- One of four coils in series in each phase of a servo motor: 6 A rated, 18 A peak. The magnetic design asks for 34 turns.
- Datum: the core's rear end, z = 0, plus forward; the tooth's centre line lies along x, from the motor's axis.
- Tooth 13 wide, core 63 long, 0.25 of insulation on each flank.
- Usable slot room from 41.55 to 54, measured from the axis along the slot's centre line; the neighbouring tooth is 30° round and carries the same winding.
- At each end the wire turns over a rounded saddle, radius 6.5, whose crown is 9.9 beyond the core.
- Wire goes in through a 3 mm slot mouth.
- Both ends must pass a circuit board whose rear face is at z = -20.6.
- Varnished; up to 130 °C. 72,000 a year.

Resistance decides the wire, so I use copper as thick as still lays eleven turns side by side along the tooth: 1 mm bare, 1.06 mm over the enamel, at a pitch of 1.08 mm. It is laid straight onto the tooth, since a finished coil could not pass the 3 mm mouth.

Four layers hold 11, 9, 9 and 5 turns. The outer layers keep away from the narrow inner end of the slot, which leaves more than 2.5 mm to the neighbouring coil. The third layer's last turn comes back in the fourth layer at the slot's outer end, and this sets the pitch: at 1.1 mm the wire there would reach 54.18, 0.18 mm past the usable room and into the insulation, and at 1.08 mm it reaches 53.97. I ask the designers of the circuit board and of the tail guide in front of it to put their holes for the finishing tail at x = 47.1, y = -10.53, which is 0.12 mm from where a pitch of 1.1 mm would have them. Each turn is two straights and two half circles that follow the saddles. One coil takes about 6.6 m of wire, or 0.145 ohm cold and 0.21 ohm at 130 °C. At 6 A it loses about 5 W cold and 7.5 W hot.

Every turn starts and ends at the rear, so both tails leave there. They reach z = -22, which is 1.4 mm past the board for soldering.

The part in FreeCAD (millimetres):

```python
"""Coil."""

import FreeCAD as App
import Part
from FreeCAD import Vector

SHEET_T, SHEETS = 0.5, 126
STACK_L = SHEET_T * SHEETS
TOOTH_W = 13
LINER_T = 0.25
LINER_OVER, LINER_PLAY = 3, 0.2  # the creepage path past each end of the stack, and the room to its stop
SADDLE_H = LINER_OVER + LINER_PLAY + 0.2  # where its arch begins
FENCE_H = 16
GUIDE_T = 3
WIRE_OD = 1.06
WIRE_PITCH = 1.08  # keeps the third layer's last return out of the insulation on the slot's floor
COIL_FROM = 41.7
COIL_LAYERS = [range(0, 11), range(9, 0, -1), range(2, 11), range(9, 4, -1)]  # each layer's places along the tooth
COIL_SIDE = TOOTH_W / 2 + LINER_T + WIRE_PITCH / 2
COIL_OVER = SADDLE_H - LINER_T  # the straights pass the stack by this, then turn over the saddle
COIL_TAIL = FENCE_H + GUIDE_T + 3


def coil_straights():
    """Each run of the wire through a slot, from one tail to the other. The tooth lies along +x and the stack from z = 0 up."""
    turns = [(COIL_FROM + place * WIRE_PITCH, COIL_SIDE + layer * WIRE_PITCH) for layer, places in enumerate(COIL_LAYERS) for place in places]
    low, high, runs = -COIL_OVER, STACK_L + COIL_OVER, []
    for k, (x, y) in enumerate(turns):
        last = k == len(turns) - 1
        back = y if last else turns[k + 1][1]  # a layer's last turn comes back one layer further out
        runs.append((Vector(x, y, low if k else -COIL_TAIL), Vector(x, y, high)))
        runs.append((Vector(x, -back, high), Vector(x, -back, -COIL_TAIL if last else low)))
    return runs


runs = coil_straights()
edges = []
for (start, end), (onward, _) in zip(runs, runs[1:]):
    edges.append(Part.LineSegment(start, end).toShape())
    radius = end.distanceToPoint(onward) / 2
    top = (end + onward) * 0.5 + (end - start).normalize() * radius
    edges.append(Part.Arc(end, top, onward).toShape())
edges.append(Part.LineSegment(*runs[-1]).toShape())
wire = Part.Wire(edges)

profile = Part.Wire([Part.Circle(runs[0][0], Vector(0, 0, 1), WIRE_OD / 2).toShape()])
coil = wire.makePipeShell([profile], True, False)

result = coil
Part.show(result)
```
